A sprung mesh roller needs its lower bearing, which also hands the spring's torque to the roller's tube. Set z = 0 on the fixed seat under the hub, with the roller's axis at x = y = 0.

A fixed spigot of 30% glass-filled nylon, 10 mm across with a slight taper, rises from the seat to z = 12, in a well 35 mm wide and 2 mm deep. A fixed 5 mm square rod continues up the axis from it.

The tube stands on the hub at z = 2.5. Its bore is 27.6 mm, with a 6.4 mm wide groove back at -90° and 1.6 mm ribs at 30° and 150°, all reaching in to radius 9.2.

The spring is 1.4 mm wire on a 13.5 mm mean diameter, 515 coils, starting at z = 20.5. It tightens by up to 21.6 turns and needs guiding from inside. Its leg comes down at (6.75, -2.5) to z = 12.

Loads are 230 N mm from the spring and 200 N sideways, the latter only while the roller is locked. Volume: 60,000 a year.

Acetal runs dry on nylon, but the glass fibres in this spigot can scour it. The 200 N comes only with the roller locked, and on 10 × 12 mm it is only 1.7 MPa. While the roller turns, the spring pulls the mesh with at most 230 / 15 ≈ 15 N, or 0.13 MPa, which keeps the wear low. So the hub is one acetal moulding with no separate bush.

A 33 mm flange, 2.5 mm thick, runs on the seat and carries the tube. The plug above it is 27.4 mm across and ends at z = 18. It has gaps for the groove's back and the two ribs, which turn the tube.

The 10.4 mm bore goes up to z = 14, 2 mm past the spigot's end. Above that it narrows to 8 mm, which still clears the corners of the square rod.

A boss in the plug has a 1.7 mm hole, 7 mm deep, for the spring's leg. The nose that guides the coils is 11 mm across: fully wound, the spring shrinks to 13.5 × 515 / 536.6 - 1.4 ≈ 11.6 mm inside, and it must not bind there. The plug is cored between its wall and the central boss.

CAD program (CadQuery, mm):

```python
"""Bottom hub."""

from math import radians, tan
import cadquery as cq

FINE = 0.75
PLAY = 0.2
WALL, FLOOR, INSIDE_R = 2.2, 2.5, 0.6
TUBE_D = 30
TUBE_WALL = 1.2
KEY_R, KEY_W, RIB_W, RIBS_AT = 9.2, 6.4, 1.6, (30, 150)  # the groove's back and two ribs, inside the tube
HUB_Z, HUB_D, HUB_H, SPIGOT_D, SEAT_D, SEAT_H = 24, 33, 18, 10, 11, 9
CENTRE_Z = 28
SQUARE = 5
SOCKET = 8
REWIND = dict(wire=1.4, r=6.75, turns=515, pitch=1.5, elbow=2.5, leg=6, hand=1)
PLUG_D = TUBE_D - 2 * TUBE_WALL - PLAY
KNOB_T = 2


def slope(degrees):
    return tan(radians(degrees))


def peg(d, z0, z1, at=(0, 0), tip=0):
    """Round boss or hole, d across at z0 and narrowing toward z1, where tip rounds the edge."""
    high = abs(z1 - z0)
    pin = cq.Workplane(
        obj=cq.Solid.makeCone(
            d / 2, d / 2 - high * slope(FINE), high, cq.Vector(*at, z0), cq.Vector(0, 0, z1 - z0)
        )
    )
    if tip:
        pin = pin.edges(">Z" if z1 > z0 else "<Z").fillet(tip)
    return pin


def keyway(angle, wide):
    """The gap in a hub's plug that takes the back of the tube's groove or one of its ribs."""
    return (
        cq.Workplane(cq.Plane((0, 0, HUB_H), (1, 0, 0), (0, 0, -1)))
        .center(KEY_R + 3.5, 0)
        .rect(8, wide + 2 * (PLAY + HUB_H * slope(FINE)))
        .extrude(HUB_H - FLOOR, taper=FINE)
        .rotate((0, 0, 0), (0, 0, 1), angle)
    )


# it runs on the fixed spigot and takes the spring's lower leg
leg = (REWIND["r"], -REWIND["hand"] * REWIND["elbow"])
shoulder = CENTRE_Z + SOCKET + 2 - HUB_Z

hub = (
    cq.Workplane("XY")
    .circle(HUB_D / 2)
    .extrude(FLOOR)
    .union(peg(PLUG_D, FLOOR, HUB_H, tip=INSIDE_R))
    .cut(peg(PLUG_D - 2 * KNOB_T, HUB_H, FLOOR, tip=INSIDE_R))
)
for angle, wide in ((-90, KEY_W), *[(angle, RIB_W) for angle in RIBS_AT]):
    hub = hub.cut(keyway(angle, wide))

leg_hole = (
    cq.Workplane("XY", origin=(*leg, HUB_H))
    .circle((REWIND["wire"] + 0.3) / 2)
    .extrude(-(REWIND["leg"] + 1))
)
hub = (
    hub.union(peg(SPIGOT_D + 2 * KNOB_T, FLOOR, HUB_H))
    .union(peg(2 * WALL, FLOOR, HUB_H, leg))
    .union(peg(SEAT_D, HUB_H, HUB_H + SEAT_H))
    .cut(peg(SPIGOT_D + 2 * PLAY, 0, shoulder))
    .cut(peg(SQUARE + 3, shoulder, HUB_H + SEAT_H))
    .cut(leg_hole)
)

result = hub
```
